The visible top of an electric knife's body, from the nose over the handle.

- Datum: x from the middle, y from the nose, z from the worktop.
- Continues the body's skin: top at z 61 (y 22), 91 (y 72), 131.5 (y 135), 104 (y 234).
- Upper shell below it: joint through (y, z) 0, 49.6; 79, 67.5; 88 to 150, 80.5; from 170, 91.5. Its lip follows the handle 2.45 inside the skin.
- Hand opening under the handle: y 113.5 to 209 and up to z 111 in the middle, flaring to both sides. The upper shell lines it 2.4 thick, and the joint follows that lining.
- 2.9 screws from below, none visible: (±14.5, 33) at z 44; y 98 at z 102; y 229 at z 91.5.
- Release button: D-shaped, radius 12, flat 8.5 ahead of y 46; flange top z 60; moves vertically.
- Lamp lens: Ø3.4 stem at y 21, shoulder z 55.
- Thumb switch: 15.6 wide, y 116 to 137, slides 3 forward; Ø3.2 pivots at x ±9, y 153, z 119.
- Microswitch top: y 110, z 116.2.
- The palm presses with up to 110 N near y 120.
- Wet hands; 100,000 a year.

The cover is the face of the product and also the lid that holds four loose parts down. I mould it in flame-retardant ABS with 2.4 mm walls and a polished outside. All its bosses and ribs hang from the hidden side along the pull.

- Four cored bosses take the screws from below, so the top stays unbroken.
- The button's opening has 0.25 mm of play and a wall down to z 60. That wall guides the button, and its end stops the flange. From its end, the wall's outside widens by 0.6° toward the skin, so that it leaves the mould freely. If it narrowed like the opening inside it, it would catch by up to 0.17 mm.
- A small tube ends 0.1 mm above the lens's shoulder and keeps it down.
- The thumb opening runs 3.8 mm ahead of the switch, for its slide and some play.
- Long ribs at x ±9 hold the switch's pivots down; short ones hold the microswitch.
- A 0.3 mm gap at the joint hides small mismatches. Along the handle the cover lies on the upper shell's lip, which takes the palm's load.

CAD program (FreeCAD, mm):

```python
"""Top cover."""

import math
import FreeCAD as App
import Part
from FreeCAD import Vector

ROWS = [
    (0, 3, 42, 0.95, 15.5, 1.1), (1, 7, 47.5, 1, 14, 1.1), (4, 13, 52.5, 1.05, 12, 1.1),
    (11, 19, 56.5, 1.1, 9.5, 1.1), (22, 23.5, 61, 1.1, 7.5, 1.1), (38, 27, 67.5, 1.1, 6.5, 1.1),
    (55, 28.5, 76, 1.1, 6, 1.08), (72, 30, 91, 1.05, 6, 1.05), (90, 31, 112, 1.02, 6, 1.03),
    (110, 32, 126, 0.97, 6, 1), (135, 33, 131.5, 0.9, 6, 0.98), (165, 34.5, 129.5, 0.83, 6, 0.95),
    (193, 35.5, 123.5, 0.77, 6.5, 0.92), (216, 35, 115.5, 0.73, 8.5, 0.9), (234, 31, 104, 0.7, 13.5, 0.87),
    (247, 23, 89, 0.7, 21, 0.84), (255, 13.5, 75, 0.7, 29, 0.8), (259, 6.5, 63, 0.7, 37, 0.77),
    (260, 3, 57, 0.7, 41, 0.75)]
LENGTH = ROWS[-1][0]
WALL = 2.4
DRAFT = 0.6
SKIN_DRAFT = 1.5
SEAM_Z, SEAM_ANGLE = 23, 5.5  # joint of the two shells: height at the nose, rise toward the tail
SEAM_GAP, LIP = 0.3, 2
COVER_SEAM = [(-40, 40.5), (79, 67.5), (88, 80.5), (150, 80.5), (170, 91.5), (300, 91.5)]
LOOP_FRONT, LOOP_REAR = (113.5, 80), (209, 91)  # ends of the hand opening in the middle plane
LOOP_ARCH = [(113.5, 111), (134, 134), (165, 93), (188, 106), (209, 98)]  # poles of the handle's underside
LOOP_FLOOR = 70, 73  # motor hump, front and rear
CROWN_FRONT, CROWN_REAR, CROWN_HANDLE, CROWN_HUMP = 19, 34, 13, (22, 31)  # radii across the opening
NOSE_SCREWS = [(x, 33) for x in (-14.5, 14.5)]
NOSE_WELL_Z = 44
COVER_SCREWS = [(98, 102), (229, COVER_SEAM[-1][1])]  # y and z of the bosses at both ends of the handle
BOSS_D = 6.2
PILOT_D = 2.3
LAMP_Y, LENS_D, LENS_TOP = 21, 3.4, 61.2
SOCKET_TOP = 53
LENS_ROOF = 2
PLAY = 0.1
RELEASE_Y = 46
RELEASE_R = 12
RELEASE_FLAT = 8.5
RELEASE_FLANGE_Z = 60
THUMB_W, THUMB_R, THUMB_FRONT, THUMB_REAR, THUMB_SLIDE = 15.6, 6.5, 116, 137, 3
PIVOT_Y = 153
PIVOT_Z = 119
TRUNNION_D = 3.2
RAIL_X = 9
SWITCH_Y, SWITCH_TOP = 110, 116.2  # the microswitch's middle in y, and its top in z


def tan(degrees):
    return math.tan(math.radians(degrees))


def seam(y):
    return SEAM_Z + y * tan(SEAM_ANGLE)


def across(points, half=90):
    """A side view (y, z), extruded across the knife."""
    outline = Part.makePolygon([Vector(-half, y, z) for y, z in points + points[:1]])
    return Part.Face(outline).extrude(Vector(2 * half, 0, 0))


def by_seam(low, high, y0=-40, y1=300):
    """The layer between two heights over the seam."""
    return across([(y0, seam(y0) + low), (y1, seam(y1) + low), (y1, seam(y1) + high), (y0, seam(y0) + high)])


def over_cover_seam():
    return across(COVER_SEAM + [(300, 200), (-40, 200)])


def post(x, y, tip, root, d):
    """A round boss or core pin along z, d across at its tip and drafted toward its root."""
    height = abs(root - tip)
    return Part.makeCone(
        d / 2, d / 2 + height * tan(DRAFT), height, Vector(x, y, tip), Vector(0, 0, root - tip))


def pilot(x, y, mouth, floor):
    """A cored hole for a tapping screw, at size halfway along the thread."""
    return post(x, y, floor, mouth, PILOT_D - 2 * (abs(floor - mouth) - 5) * tan(DRAFT))


def block(height, bottom, top):
    """A flat-sided block from z = 0 up, between two outlines with the same number of corners (x, y)."""
    wires = [
        Part.makePolygon([Vector(x, y, z) for x, y in points + points[:1]])
        for z, points in ((0, bottom), (height, top))]
    return Part.makeLoft(wires, True, True)


def sector(x, y, height, r, start, sweep, draft):
    """A sector of a round from z = 0 up, narrowing upward; it runs counterclockwise from the angle start."""
    cone = Part.makeCone(r, r - height * tan(draft), height, Vector(0, 0, 0), Vector(0, 0, 1), sweep)
    return cone.rotated(Vector(0, 0, 0), Vector(0, 0, 1), start).translated(Vector(x, y, 0))


def rib(x, y, tip, root, w, l, draft=DRAFT):
    """A rib or pocket along z, w by l at its tip and drafted toward its root."""
    grow = abs(root - tip) * tan(draft)
    bottom, top = (
        [(-a, -b), (a, -b), (a, b), (-a, b)]
        for a, b in ((w / 2, l / 2), (w / 2 + grow, l / 2 + grow)))
    return block(root - tip, bottom, top).translated(Vector(x, y, tip))


def bezier(poles):
    curve = Part.BezierCurve()
    curve.setPoles(poles)
    return curve.toShape()


def hull(side, inset=0):
    """The body above (side 1) or below (-1) the seam, running a little past it; inset moves its skin inward."""
    rows = [(y, half, *(rest[:2] if side > 0 else rest[2:])) for y, half, *rest in ROWS]
    sections = []
    for k, (y, half, tip, full) in enumerate(rows):
        before, after = rows[max(k - 1, 0)], rows[min(k + 1, len(rows) - 1)]
        widens, rises = ((after[i] - before[i]) / (after[0] - before[0]) for i in (1, 2))
        inward = 1 - 2 * y / LENGTH
        y += inset * inward
        half += inset * (inward * widens - math.hypot(1, widens))
        tip += inset * (inward * rises - side * math.hypot(1, rises))
        base = seam(y) - side * (LIP + 1)
        lean = tan(SKIN_DRAFT) * abs(tip - base)
        poles = [(half, 0), (half - lean * full, full), (half * full, 1.6 - full / 2)]
        poles += [(-x, h) for x, h in reversed(poles)]
        points = [Vector(x, y + inward * lean * h, base + (tip - base) * h) for x, h in poles]
        sections.append(Part.Wire([bezier(points), Part.makeLine(points[-1], points[0])]))
    return Part.makeLoft(sections, True, False, False, 8)


def loop(grow=0):
    """The hand opening, which flares to both sides; grow moves its skin into the plastic."""
    sections = []
    for x in range(-40, 41, 8):
        ahead, behind, up, *down = (
            x * x / 2 / r + grow * math.hypot(1, x / r)
            for r in (CROWN_FRONT, CROWN_REAR, CROWN_HANDLE, *CROWN_HUMP))
        front = Vector(x, LOOP_FRONT[0] - ahead, LOOP_FRONT[1])
        rear = Vector(x, LOOP_REAR[0] + behind, LOOP_REAR[1])
        moves = [(-ahead, 0.4 * up), (-ahead, up), (0, up), (behind, up), (behind, 0.4 * up)]
        arch = [Vector(x, y + dy, z + dz) for (y, z), (dy, dz) in zip(LOOP_ARCH, moves)]
        a, b = (Vector(x, end.y, z - d) for end, z, d in zip((front, rear), LOOP_FLOOR, down))
        p, q = a + (b - a) * 0.16, b + (a - b) * 0.18
        sections.append(Part.Wire([
            bezier([front, *arch, rear]),
            bezier([rear, b + (rear - b) * 0.2, b + (q - b) * 0.3, q]),
            Part.makeLine(q, p),
            bezier([p, a + (p - a) * 0.2, a + (front - a) * 0.15, front])]))
    return Part.makeLoft(sections, True, False, False, 8)


def release_prism(grow, low, high, draft=DRAFT):
    """The release button's D-shaped outline, narrowing upward; a negative draft widens it."""
    height = high - low
    # middle of the right corner's rounding, and its angle below the x axis
    y = 5 - RELEASE_FLAT
    x = math.sqrt((RELEASE_R - 5) ** 2 - y ** 2)
    angle = math.degrees(math.atan2(-y, x))
    bottom, top = (
        [(0, 0), (-x, y), (-x, -RELEASE_FLAT - g), (x, -RELEASE_FLAT - g), (x, y)]
        for g in (grow, grow - height * tan(draft)))
    prism = block(height, bottom, top).multiFuse([
        sector(0, 0, height, RELEASE_R + grow, -angle, 180 + 2 * angle, draft),
        sector(x, y, height, 5 + grow, -90, 90 - angle, draft),
        sector(-x, y, height, 5 + grow, 180 + angle, 90 - angle, draft)])
    return prism.removeSplitter().translated(Vector(0, RELEASE_Y, low))


def thumb_prism(grow, ahead=0):
    """The thumb switch's outline, narrowing upward; ahead lengthens it to the front."""
    height = 17
    front = THUMB_FRONT - ahead
    x, y = THUMB_W / 2 - THUMB_R, front + THUMB_R  # middle of the right front corner's rounding
    grows = (grow, grow - height * tan(DRAFT))
    nose = [[(-x, front - g), (x, front - g), (x, y), (-x, y)] for g in grows]
    body = [
        [(-THUMB_W / 2 - g, y), (THUMB_W / 2 + g, y),
         (THUMB_W / 2 + g, THUMB_REAR + g), (-THUMB_W / 2 - g, THUMB_REAR + g)]
        for g in grows]
    prism = block(height, *body).multiFuse([
        block(height, *nose),
        sector(x, y, height, THUMB_R + grow, -90, 90, DRAFT),
        sector(-x, y, height, THUMB_R + grow, 180, 90, DRAFT)])
    return prism.removeSplitter().translated(Vector(0, 0, PIVOT_Z))


fittings = []
for x, y, z, deep in [(*p, NOSE_WELL_Z, 13) for p in NOSE_SCREWS] + [(0, *p, 12.5) for p in COVER_SCREWS]:
    fittings.append(post(x, y, z, z + 35, BOSS_D).cut(pilot(x, y, z, z + deep)))
fittings.append(post(0, LAMP_Y, SOCKET_TOP + LENS_ROOF + PLAY, 70, LENS_D + 3.2))  # keeps the lens down
fittings.append(release_prism(1.9, RELEASE_FLANGE_Z, 90, -DRAFT))  # the release button's guide, widening toward the skin
for x in (-RAIL_X, RAIL_X):  # ribs that hold down thumb switch and microswitch
    fittings.append(
        rib(x, (SWITCH_Y + PIVOT_Y + 4) / 2, PIVOT_Z + TRUNNION_D / 2, 135, 1.2, PIVOT_Y + 4 - SWITCH_Y))
    fittings.append(rib(x, SWITCH_Y, SWITCH_TOP, 135, 1.4, 4))
fittings = fittings[0].multiFuse(fittings[1:])

room = (
    hull(1, WALL)
    .fuse(by_seam(-50, 120).cut(over_cover_seam()))
    .fuse(loop(WALL + SEAM_GAP))
    .cut(fittings)
)

cover = (
    hull(1)
    .cut(room)
    .cut(release_prism(0.25, RELEASE_FLANGE_Z, 90))
    .cut(thumb_prism(0.3, THUMB_SLIDE + 0.5))
    .cut(post(0, LAMP_Y, LENS_TOP + 2, SOCKET_TOP, LENS_D + 0.3))
    .removeSplitter()
)

result = cover
Part.show(result)
```
